A lift table's deck reaches out beyond its pivots, and loaded pallets roll on over that free end. Two of these parts hold the overhang up.

- Each joins the deck frame's cross tube to its end tube. The facing sides of these tubes are 211 mm apart, and both tubes are 60 mm high.
- They stand 230 mm to each side of the deck's centreline, directly under the 4 mm deck sheet.
- The deck's outer edge is 255 mm from the cross tube's face. Up to 400 kg may bear on it, at worst in line with one part.
- The deck's skirt ends 62 mm below the sheet, and the parts must stay hidden behind it.
- Service is indoors, dry and dusty, for ten years.
- Production: 600 a year.

The rib is a short cantilever, and its worst moment is at the cross tube. If one rib took the whole 400 kg, that would be 3.92 × 0.255 = 1.0 kN m.

I use S235 tube, 60 × 40 × 3 mm, with the long side upright. Its section modulus is about 8.5 cm³, so the stress is 118 N/mm², half the yield. Side tubes and deck sheet take a share as well, so the real figure should be lower.

At 60 mm the rib is as deep as the tubes it joins. Its top and bottom walls therefore lie level with theirs, and the bending can pass across at full depth, provided that the welds bridge the tubes' rounded corners. It also stays 2 mm above the skirt's edge.

The ribs leave the end tube only 420 mm to bridge between them.

Both ends are sawn square at 211 mm and welded against the tubes' sides. That closes the tube, so a 4 mm hole in its underside vents it during welding.

Those sides are flat only in the middle. The cross tube's corners have a 10 mm radius, which leaves 3 to 10 mm open at the rib's top and bottom walls. Welds on the 40 mm of flat alone would see over 600 N/mm², so they don't suffice. The lower gap must be filled with weld to the wall's full thickness. The upper one can't be reached, as the frame is welded up inside the upturned deck. There the pull, 1.0 / 0.06 = 17 kN, goes through the deck sheet. In both corners beside the rib, the sheet needs a weld of 3 mm throat, 50 mm along the rib and 50 mm along the cross tube. Its stress is then 17 000 / (2 × 50 × 3) = 57 N/mm².

CAD program (CadQuery, mm):

```python
"""Overhang rib, drawn about its own middle and along y; in the deck it lies along x."""

import cadquery as cq

SIDES = (-1, 1)  # the deck's two ends, along x
WELD_VENT = 4  # in each tube that is welded shut
DECK_L = 2200
DECK_T = 4
DECK_X = -122
FRAME_TUBE = (40, 60, 3)  # wide, high, wall
CROSS_TUBE_X = -947
END_TUBE_X = [DECK_X + s * (DECK_L / 2 - DECK_T - FRAME_TUBE[0] / 2) for s in SIDES]
OVERHANG_RIB_L = CROSS_TUBE_X - END_TUBE_X[0] - FRAME_TUBE[0]


def box_tube(size, length):
    """A sawn hollow section along y."""
    wide, high, wall = size
    bore = (
        cq.Workplane("XY")
        .box(wide - 2 * wall, length, high - 2 * wall)
        .edges("|Y")
        .fillet(wall)
    )
    return cq.Workplane("XY").box(wide, length, high).edges("|Y").fillet(2 * wall).cut(bore)


size = FRAME_TUBE
length = OVERHANG_RIB_L

_, high, wall = size
vent = cq.Workplane("XY", origin=(0, 0, -high / 2)).circle(WELD_VENT / 2).extrude(2 * wall)
tube = box_tube(size, length).cut(vent)

result = tube
```
